Turning this screw by hand closes a guardrail post's jaws on a slab. It hangs from a hub threaded M14 x 2, 15 mm high; heights count from the hub's underside. A 5 mm pin crosses hub and screw at 8 mm. Below come a washer and a cap with a 15 mm hole, then two M14 nuts. The drive nut, also M14 x 2 and countersunk 17 mm wide at 90 degrees at both mouths, has its underside at -404 mm when the jaws are shut and must travel down 450 mm, where it has to stop for good: the slider under it must never fall off a building. The screw turns inside a 22.2 mm square bore there. It pulls 2.7 kN with 7.6 N m on the hub, must hold without a latch, and sees damp and cement dust. Each year 4,000 are made.

Holding without a latch needs a shallow thread. M14 x 2 has a lead angle of 2.9 degrees, against a greased friction angle of 8.5 or more. The pull stresses it to 2,700 / 115 = 23 MPa.

Half-inch S355 rod, 12.7 mm, is exactly this thread's pitch diameter, so the thread is rolled on stock rod with no turning. At this length that saves much time.

The end stop is a head, 20 mm wide and 5 mm high, upset from the rod itself, so it cannot unscrew. It also steadies the tip in the 22.2 mm bore. A neck of one pitch separates head and thread. The total length is 876 mm, which leaves 2 mm standing out of the hub. The top has a 2 mm chamfer to start the nuts, and the pin hole is drilled together with the hub. Zinc plating is thin enough for the thread.

The part in OpenSCAD (millimetres):

```openscad
// Screw. Head, neck and thread; origin: the head's end.

$fn = 96;

INCH = 25.4;
PLATE = 3 / 16 * INCH;      // both jaws
POST_H = 1118;
OPENING = 450;
INNER = 1.125 * INCH;       // inner tube
INNER_L = 800;              // still 300 in the post when fully open
NUT_SEAT = 21;              // through both side walls: the tube hangs on the drive nut's ends
NUT_DOWN = 30;              // from the tube's top
JAW_H = 1.5 * INCH;
JAW_R = (INNER + PLATE) / 2;
JAW_LEG = 176;              // straight part of each leg
JAW_L = JAW_LEG + JAW_R + PLATE / 2;
TOE_IN = 1.5;
THREAD = 14;
PITCH = 2;
ROD = INCH / 2;             // the blank that the thread is rolled on
SCREW_CHAMFER = 2;
HEAD_D = 20;                // upset on the tip: stops the slider and steadies the screw in the inner tube
HEAD_H = 5;
NUT_D = 13 / 16 * INCH;     // drive nut, a barrel that swivels into line with the screw
PIN_D = 5;
WASHER_H = 2.5;
HUB_H = 15;
SCREW_PROUD = 2;
CRANK_LIFT = 8;             // over the hub's foot
SLAB_Z = JAW_H * cos(TOE_IN) + JAW_L * sin(TOE_IN);
TOP_Z = SLAB_Z + POST_H;
HUB_Z = TOP_Z + WASHER_H;
CRANK_Z = HUB_Z + CRANK_LIFT;
SEAT_Z = INNER_L - NUT_DOWN;
NUT_Z = SEAT_Z + (NUT_SEAT - NUT_D) / 2;
SCREW_Z = NUT_Z - NUT_D / 2 - OPENING - HEAD_H;
SCREW_L = HUB_Z + HUB_H + SCREW_PROUD - SCREW_Z;
PIN_H = CRANK_Z - SCREW_Z;

module screw() {
    rotate_extrude()
        polygon([
            [0, 0],
            [HEAD_D / 2, 0],
            [HEAD_D / 2, HEAD_H],
            [ROD / 2, HEAD_H],
            [ROD / 2, HEAD_H + PITCH],
            [THREAD / 2, HEAD_H + PITCH],
            [THREAD / 2, SCREW_L - SCREW_CHAMFER],
            [THREAD / 2 - SCREW_CHAMFER, SCREW_L],
            [0, SCREW_L]
        ]);
}

module pin_hole() {
    translate([0, 0, PIN_H])
        rotate([90, 0, 0])
            cylinder(d = PIN_D, h = 2 * THREAD, center = true);
}

difference() {
    screw();
    pin_hole();
}
```
